Power button for the front of a laboratory instrument. It passes a finger's push through the front grille to a small switch on a circuit board. Heights are from the board's front face.
- The switch's stem has a shoulder at 4.3 mm and a peg of 3.95 mm diameter from there to 7.3 mm. That peg alone carries the button, permanently.
- Switch travel is 0.3 mm, with up to 3 N.
- The grille has a window 25.5 mm square with 2.5 mm corner radii, centred on the switch. The button must not rub in it.
- The grille's outer face is curved: 21.0 mm high at the window's middle, about 22.5 mm at one side of the button and 19.3 mm at the other.
- When pressed, the button's middle should come level with the grille.
- Its colour should match the grille, which is painted.
- Make 400 a year.

Only 400 a year are needed and the shape is a plain block, so the button is milled from ABS and drilled from behind. A mould would not pay. ABS takes paint well, so its colour can match the grille's.

The button is 24 mm square, which leaves 0.75 mm to the window on every side. Its 2 mm corner radii follow the window's.

The button is cemented to the peg. Its hole is 4 mm wide and 2.5 mm deep, while the peg is 3 mm long. The peg therefore reaches the bottom and sets the height, and 0.5 mm stays open above the stem's shoulder, where spare cement can go. The button's underside lies at 7.3 - 2.5 = 4.8 mm.

With 16.5 mm of length the face comes to 21.3 mm. That is 0.3 mm proud of the grille at the middle, exactly the switch's travel. The face is flat, so against the curved grille one side is slightly sunk and the other stands about 2 mm out. A 0.8 mm chamfer takes the sharp edge off for the finger.

The model, in build123d:

```python
"""Button. z = 0 is its underside, 4.8 mm in front of the board's face; +z points toward the finger."""

from build123d import *

BUTTON = 24
X, Y, Z = Vector(1, 0, 0), Vector(0, 1, 0), Vector(0, 0, 1)
CUT = Mode.SUBTRACT
HANG = (Align.CENTER, Align.CENTER, Align.MAX)
HERE = [(0, 0)]


def facing(way, level, points=HERE):
    """Places on the plane at that level of an axis, their z along way; points give the other two coordinates."""
    axis = [abs(v) for v in way].index(1)
    return [Plane((*p[:axis], level, *p[axis:]), x_dir=Y if axis == 0 else X, z_dir=way).location for p in points]


def pad(size, z0, z1, r=0, at=HERE, mode=Mode.ADD):
    """A rectangle with corner radius r, extruded from z0 to z1."""
    with BuildSketch(Plane.XY.offset(z0)) as outline:
        with Locations(*at):
            RectangleRounded(*size[:2], r) if r else Rectangle(*size[:2])
    extrude(outline.sketch, z1 - z0, mode=mode)


def drill(places, d, depth):
    with Locations(*places):
        Cylinder(d / 2, depth, align=HANG, mode=CUT)


with BuildPart() as p:
    pad((BUTTON, BUTTON), 0, 16.5, 2)
    chamfer(p.edges().group_by(Axis.Z)[-1], 0.8)
    drill(facing(-Z, 0), 4, 2.5)  # takes the switch's stem

result = p.part
```
